Hub for the unpowered front wheel of a cat toy. Datum: the wheel's middle plane, positive toward its bearing.

- Steel pin: it turns with the hub. Its knurled seat is 1.5 mm across and runs from -1.5 to about +1.6 mm, where a 45 degree shoulder rises to 1.8 mm at +1.7. The hub is pressed on from the thin end (1.3 mm) and must stop at that shoulder.
- Bearing block: acetal, its flat face at +1.9 mm. The wheel runs beside it, and only a small area should ever touch.
- Tyre: silicone, 10 mm outside, 3 mm wide, 6.85 mm bore. Inside is a groove 0.5 mm deep, 1.6 mm wide narrowing to 0.9 mm.
- Load: up to 50 N from a paw.
- Yearly need: 200,000.

The hub rubs now and then on an acetal face, so I mould it in nylon, an unlike plastic.

Its bore is 1.42 mm. The pin's 1.3 mm end slips through, and the 1.5 mm knurl then bites with 0.08 mm of grip. A 0.19 mm chamfer at the mouth matches the pin's 45 degree shoulder, so the press ends at a fixed place. The same chamfer meets the knurl first and eases the start of the press.

The 3 mm boss stands 0.2 mm beyond the rim and ends at +1.7 mm. It alone can meet the bearing block, at a small radius where friction has little lever, while the rim stays at least 0.2 mm clear. Round the bore is 0.8 mm of wall.

The tyre's seat is 7.2 mm across, which stretches the rubber by 5 %, and a 0.5 mm bead fills its groove. Web and rim are 1 mm thick.

The model, in OpenSCAD:

```openscad
// Front wheel.

$fn = 96;

ROOT_R = 0.4;
HUB_WALL = 1;
// a ring round the hub keeps its tyre on
BEAD_H = 0.5;
BEAD_ROOT = 1.6;
BEAD_TOP = 0.9;
KNURL_GRIP = 0.08;
END_PLAY = 0.2;
LEAD_IN = 0.3;
FRONT_W = 3;
FRONT_HUB_D = 7.2;
FRONT_BOSS_D = 3;
FRONT_JOURNAL_D = 1.8;
FRONT_SEAT_D = 1.5;
eps = 0.01;

// The section of the ring that stands on a seat of that diameter.
module bead(d) {
    polygon([
        [d / 2 - 0.1, -BEAD_ROOT / 2],
        [d / 2, -BEAD_ROOT / 2],
        [d / 2 + BEAD_H, -BEAD_TOP / 2],
        [d / 2 + BEAD_H, BEAD_TOP / 2],
        [d / 2, BEAD_ROOT / 2],
        [d / 2 - 0.1, BEAD_ROOT / 2]
    ]);
}

// The section of the hub's full cylinder, with both rims chamfered.
module blank(d, width) {
    polygon([
        [0, -width / 2],
        [d / 2 - LEAD_IN, -width / 2],
        [d / 2, -width / 2 + LEAD_IN],
        [d / 2, width / 2 - LEAD_IN],
        [d / 2 - LEAD_IN, width / 2],
        [0, width / 2]
    ]);
}

// The section of the recess between boss and rim, rounded at the web.
module recess(d, width, boss_d) {
    offset(r = ROOT_R) offset(delta = -ROOT_R)
        translate([boss_d / 2, HUB_WALL / 2])
            square([d / 2 - HUB_WALL - boss_d / 2, width]);
}

// The section of a bore from z = low to z = high, with a chamfer at both mouths.
module bore_section(bore, mouth, low, high) {
    polygon([
        [-eps, low - eps],
        [bore / 2 + mouth + eps, low - eps],
        [bore / 2, low + mouth],
        [bore / 2, high - mouth],
        [bore / 2 + mouth + eps, high + eps],
        [-eps, high + eps]
    ]);
}

// Bead, rim, web and boss about the middle plane. The boss stands out toward +z.
module wheel_hub(d, width, boss_d, boss, bore, mouth) {
    rotate_extrude()
        difference() {
            union() {
                blank(d, width);
                square([boss_d / 2 + eps, width / 2 + boss]);  // the recess trims its side
                bead(d);
            }
            for (side = [0, 1])
                mirror([0, side]) recess(d, width, boss_d);
            bore_section(bore, mouth, -width / 2, width / 2 + boss);
        }
}

mouth = (FRONT_JOURNAL_D - FRONT_SEAT_D + KNURL_GRIP) / 2;  // it seats on the pin's shoulder

wheel_hub(FRONT_HUB_D, FRONT_W, FRONT_BOSS_D, END_PLAY, FRONT_SEAT_D - KNURL_GRIP, mouth);
```
